The child who builds this toy car pushes one retainer onto each hub to keep the wheel on. It must go on by thumb, hold by itself and come off again for a new wheel.

Datum: the wheel's outer face, z outward (mm).
- The hub's cross stands out from z 0 to 2.3. It is 7.6 over its four arms, which are 1.15 thick, with a round core 3.4 across and a 0.1 chamfer at the tip.
- The wheel's hole is 7.68 over its arms, and the retainer must reach past it on every side.
- The car may be 75 wide, and the wheel's face lies 29.6 from its centreline.
- The hub is ABS.
- Indoor use, no tools, no glue.
- 40,000 a year.

Grip must survive being pushed on more than once, so I mould the cap in polypropylene, which gives without cracking. It is a disc of 10.5 × 2.4 mm that reaches 1.4 mm past the wheel's hole at each arm and stands 0.1 mm beyond the cross's end.

The cross-shaped slot goes right through. It is 8.2 mm long, so the arms' ends stay free. Its walls are only 0.02 mm tighter than the arms, and such a grip alone would depend on hundredths of a millimetre. So four small round ribs stand on both flanks of two arms and leave 0.95 mm for the 1.15 mm arm. They crush by 0.1 mm each and take up moulding spread.

The ribs start tapered, 0.7 mm in, and the slot's mouth is chamfered 0.2 mm, so the cap finds the cross before it grips. The push-on and pull-off forces are to be tested.

The model, in CadQuery:

```python
"""Wheel cap."""

import math

import cadquery as cq

SHAFT_PRESS = 0.02
CROSS_ARM = 1.15
CROSS_CORE = 3.4
CAP_D, CAP_L, CAP_SLOT = 10.5, 2.4, 8.2
CRUSH_RIB, CRUSH_RIB_R, CRUSH_RIB_AT = 0.1, 0.4, 3  # ribs in the cap that are crushed on both flanks of two arms
LEAD_IN = 0.2
UPRIGHT = (True, True, False)


def turned(points):
    """A body of revolution about z, from (radius, height) corners."""
    return cq.Workplane("XZ").polyline(points).close().revolve(360, (0, 0), (0, 1))


def from_axis(edge):
    """Distance of an upright edge from the z axis."""
    return math.hypot(edge.Center().x, edge.Center().y)


def cross(span, length, grow=0.0):
    """The four-armed bar that keys wheel discs and cap to a hub."""
    return (
        cq.Workplane("XY")
        .box(span, CROSS_ARM + grow, length, centered=UPRIGHT)
        .union(cq.Workplane("XY").box(CROSS_ARM + grow, span, length, centered=UPRIGHT))
        .union(cq.Workplane("XY").circle((CROSS_CORE + grow) / 2).extrude(length))
        .edges("|Z")
        .filter(lambda e: from_axis(e) < CROSS_CORE * 0.6)
        .fillet(0.8 - grow / 2)
        .edges("|Z")
        .filter(lambda e: from_axis(e) > span / 2)
        .fillet(0.3 + grow / 2)
    )


cap = (
    turned([(0, 0), (CAP_D / 2, 0), (CAP_D / 2 - 0.05, CAP_L), (0, CAP_L)])
    .edges(">Z")
    .fillet(0.3)
    .cut(cross(CAP_SLOT, CAP_L, -SHAFT_PRESS))
    .faces("<Z")
    .edges()
    .filter(lambda e: e.Length() < CAP_D)  # the slot's edges, not the rim
    .chamfer(LEAD_IN)
)

rib = turned(
    [
        (0, 0),
        (CRUSH_RIB_R - 2 * CRUSH_RIB, 0),
        (CRUSH_RIB_R, 3 * LEAD_IN),
        (CRUSH_RIB_R, CAP_L - 2 * LEAD_IN),
        (0, CAP_L - 2 * LEAD_IN),
    ]
).val()
ribs = (
    cq.Workplane("XY", origin=(0, 0, 2 * LEAD_IN))
    .rarray(2 * CRUSH_RIB_AT, CROSS_ARM + 2 * (CRUSH_RIB_R - CRUSH_RIB), 2, 2)
    .eachpoint(lambda loc: rib.moved(loc), useLocalCoordinates=True)
)

result = cap.union(ribs)
```
